Design the hard black nose of a plush dog. Children will pull and bite it, and it must never come off.

- It sits on the flat end of the muzzle, on cloth 1 mm thick with a 4.7 mm hole. Datum: the cloth's outer face.
- Behind the cloth lies a nylon washer, 11 mm across and 2.4 mm thick, with a 4.7 mm bore. Nose and washer must clamp the cloth between them.
- Behind the datum there are 7 mm of room before the filling begins.
- The flat end of the muzzle leaves room for a nose about 20 mm wide and 16 mm high.
- Pull: 90 N, straight out.
- It should shine and look like a dog's nose.
- 100,000 a year.

A pull of 90 N with no way back suggests a joint that can't be undone. The nose gets a stem, moulded in one with it, that passes through cloth and washer and is then headed over hot. ABS does this well and comes glossy from a polished mould.

The stem is 4.5 mm thick where it leaves the washer, with a bore of about 2.4 mm. That leaves 11.5 mm² and a stress of 90 / 11.5 = 8 MPa. The bore also keeps the stem's wall thin, so it softens quickly for heading and leaves no sink mark on the face. The formed head is 6.6 mm across and 1.2 mm high, and ends 4.6 mm behind the cloth's face, within the 7 mm.

The body is 17 × 14 mm and 8 mm deep, with a 2 mm shell. Its hollow is about 10 mm high, less than the washer's 11 mm, so the washer can't be drawn in. Rim and washer overlap only above and below, so their hold on the cloth has to be tested. Two nostrils are sunk into the front. The groove below them is 0.5 mm deep and leaves 1.5 mm of the shell. Its cutter has a radius of 0.8 mm and is centred at (0, -4.5, 6.4); at (0, -6.3, 6.4) it would pass 0.6 mm clear of the face and cut nothing. The groove runs out of the face at both ends, so it has no undercut in the mould.

CAD program (CadQuery, mm):

```python
"""Nose. Its stem goes through cloth and washer, and is staked over hot."""

import math
import cadquery as cq

PLUSH = 1  # thickness of the short-pile cloth; the pile itself is left off
NOSE_STEM = 4.5
NOSE_SIZE, NOSE_WASHER, NOSE_STAKE = (17, 14, 8), (11, 2.4), (6.6, 1.2)  # washer and staked head: across, high


def turned(count):
    return [2 * math.pi * k / count for k in range(count)]


def eased(rows, last):
    """The smooth curve through the rows, as a function of the share of its length; last is its slope at the end."""
    steps = [math.dist(a[:5], b[:5]) for a, b in zip(rows, rows[1:])]
    rates = [[(v - u) / h for u, v in zip(a, b)] for a, b, h in zip(rows, rows[1:], steps)]
    slopes = [*rates, last]
    for _ in range(12):
        for k in range(1, len(steps)):
            h, g = steps[k - 1], steps[k]
            slopes[k] = [(3 * (g * p + h * q) - g * m - h * n) / (2 * (h + g))
                         for p, q, m, n in zip(rates[k - 1], rates[k], slopes[k - 1], slopes[k + 1])]

    def row(share):
        s, k = share * sum(steps), 0
        while k < len(steps) - 1 and s > steps[k]:
            s, k = s - steps[k], k + 1
        t, h = s / steps[k], steps[k]
        return [(1 + 2 * t) * (1 - t) ** 2 * a + t * (1 - t) ** 2 * h * p + t * t * (3 - 2 * t) * b + t * t * (t - 1) * h * q
                for a, b, p, q in zip(rows[k], rows[k + 1], slopes[k], slopes[k + 1])]

    return row


def hoop(ring, flat=False):
    """A closed curve through a ring of points; one that ends a form is laid flat."""
    if flat:
        middle = sum(ring, cq.Vector()) * (1 / len(ring))
        normal = sum(((a - middle).cross(b - middle) for a, b in zip(ring, ring[1:] + ring[:1])), cq.Vector()).normalized()
        ring = [p - normal * (p - middle).dot(normal) for p in ring]
    edge = cq.Edge.makeSpline(ring, periodic=True, parameters=list(range(len(ring) + 1)))
    return cq.Wire.assembleEdges([edge])


def form(rows, inset=0, levels=12, around=16):
    """The sculpted form through rows, closed at its top, or what lies inset inside it."""
    near = rows[-2][3:5]
    row = eased(rows, [0, 0, 0, *(-size / math.hypot(*near) for size in near), 0])
    fine = [row(k / (levels - 1)) for k in range(levels)]
    fine[-1][3:5] = [0.25 * size for size in fine[-2][3:5]]
    grid = []
    for z, x, y, a, b, n in fine:
        reach = [(t, (abs(math.cos(t)) ** n + abs(math.sin(t)) ** n) ** (-1 / n)) for t in turned(around)]
        grid.append([cq.Vector(x + a * r * math.cos(t), y + b * r * math.sin(t), z) for t, r in reach])

    def normal(i, j):
        if i == levels - 1:
            return cq.Vector(0, 0, 1)
        return (grid[i][(j + 1) % around] - grid[i][j - 1]).cross(grid[i + 1][j] - grid[max(i - 1, 0)][j]).normalized()

    rings = [[p - normal(i, j) * inset for j, p in enumerate(ring)] for i, ring in enumerate(grid)]
    return cq.Solid.makeLoft([hoop(ring, i in (0, levels - 1)) for i, ring in enumerate(rings)])


def peg(d, start, end, draft):
    """A round post or hole down along z, d across at start and narrowing by the draft toward end."""
    length = start - end
    return cq.Solid.makeCone(d / 2, d / 2 - length * math.tan(math.radians(draft)), length,
                             cq.Vector(0, 0, start), cq.Vector(0, 0, -1))


width, height, depth = NOSE_SIZE
rows = [(-2, 0, 0, width / 2, height / 2, 2.3), (3, 0, 0.2, width / 2 - 0.5, height / 2 - 0.4, 2.3), (depth - 1.3, 0, 0.6, 5.2, 4.2, 2.2),
        (depth, 0, 0.8, 0, 0, 2)]
seat, bore = -PLUSH - NOSE_WASHER[1], NOSE_STEM - 2.3
end = seat - NOSE_STAKE[1]

head = cq.Workplane("XY", origin=(0, 0, end)).circle(NOSE_STAKE[0] / 2).extrude(NOSE_STAKE[1])
nostrils = (
    cq.Workplane("XZ", origin=(0, -1, depth + 0.1))
    .pushPoints([(-3.6, 0), (3.6, 0)])
    .sphere(1.9)
)
# the groove below them, which runs out at both ends
groove = (
    cq.Workplane("XY")
    .cylinder(7, 0.8)
    .rotate((0, 0, 0), (1, 0, 0), 128)
    .translate((0, -4.5, depth - 1.6))
)

nose = (
    cq.Workplane(obj=form(rows))
    .cut(cq.Workplane(obj=form(rows, 2)))
    .intersect(cq.Workplane("XY").box(2 * width, 2 * width, 2 * depth, centered=(True, True, False)))
    .union(cq.Workplane(obj=peg(NOSE_STEM + 0.17, depth - 1.2, end, 0.5)))
    .union(head)
    .cut(cq.Workplane(obj=peg(bore, depth - 2.5, end, -0.5)))
    .cut(nostrils)
    .cut(groove)
)

result = nose
```
